In an aircraft's centre frame, two level plates lie 80 mm apart and hold the roots of radial arms. Design the upright member that stands on each side of an arm and ties the plates together in shear.

Datum is the frame's centre, with x along the arm's axis at mid-height. The arm's socket and clamp sit at x = 510 and 760, and reach 42 mm to each side. Outboard, the edge of a beam crosses at 30 degrees to square with the arm; it lies 690 mm from the centre, measured at right angles to the beam. A folded corner piece, 74 mm high, laps the member's face near x = 745. In a hard landing a leg puts 2.2 kN m into the 250 mm between socket and clamp, shared by two of these members. The space is damp but not immersed. 144 a year.

The moment becomes a shear of 2.2 / 0.25 = 8.8 kN between the two supports, or 4.4 kN in each member. A channel suits this: its web takes the shear and its flanges give the plates a face to be bonded and riveted to. Bought as 6061 channel, it only needs sawing and drilling.

The section is 80 mm high with 20 mm flanges and a 1.5 mm wall. Three 25 mm holes lighten the web. At a hole 52 mm of clear web is left, so the shear stress is 4,400 / (52 × 1.5) = 56 MPa.

It runs from x = 495 to 771, past the middle of both supports. The outer end is mitred at 30 degrees to lie parallel to the beam with about 1 mm to spare. Three rivet holes go through each flange, 8 mm from its edge, and two in the web at x = 745 take the corner piece.

The part in CadQuery (millimetres):

```python
"""Arm web. One on each side of an arm's socket and clamp: it turns the arm's and the leg's moment into push and pull in the plates.

Drawn with its back on y = 0; in the frame the back stands 42.5 mm to the side of the arm's axis, and the flanges point away from the arm."""

from math import radians, tan
import cadquery as cq

SECTOR = 60
GAP = 80                           # between the plates
LIGHT = (20, 1.5)                  # flange width and wall
WEB_X = (495, 771)
WEB_RIVET_X = (510, 628, 745)
WEB_HOLE_D = 25
WEB_HOLE_X = (570, 635, 700)
CORNER_RIVET_Z = (-22, 22)
RIVET_HOLE = 4.1
RIVET_EDGE = 8

CORNER_WEB_RIVETS = [(WEB_RIVET_X[-1], z) for z in CORNER_RIVET_Z]

width, t = LIGHT
tip = WEB_X[1] - width * tan(radians(SECTOR / 2))

result = (
    cq.Workplane("XY")
    .polyline([(WEB_X[0], 0), (WEB_X[1], 0), (tip, width), (WEB_X[0], width)])
    .close()
    .extrude(GAP / 2, both=True)
    .cut(
        cq.Workplane("XY", origin=(sum(WEB_X) / 2, t + width / 2, 0))
        .box(WEB_X[1] - WEB_X[0], width, GAP - 2 * t)
    )
    .copyWorkplane(cq.Workplane("XY", origin=(0, 0, GAP / 2)))
    .pushPoints([(x, width - RIVET_EDGE) for x in WEB_RIVET_X])
    .hole(RIVET_HOLE)
    .copyWorkplane(cq.Workplane("XZ"))
    .pushPoints([(x, 0) for x in WEB_HOLE_X])
    .hole(WEB_HOLE_D)
    .copyWorkplane(cq.Workplane("XZ"))
    .pushPoints(CORNER_WEB_RIVETS)
    .hole(RIVET_HOLE)
)
```
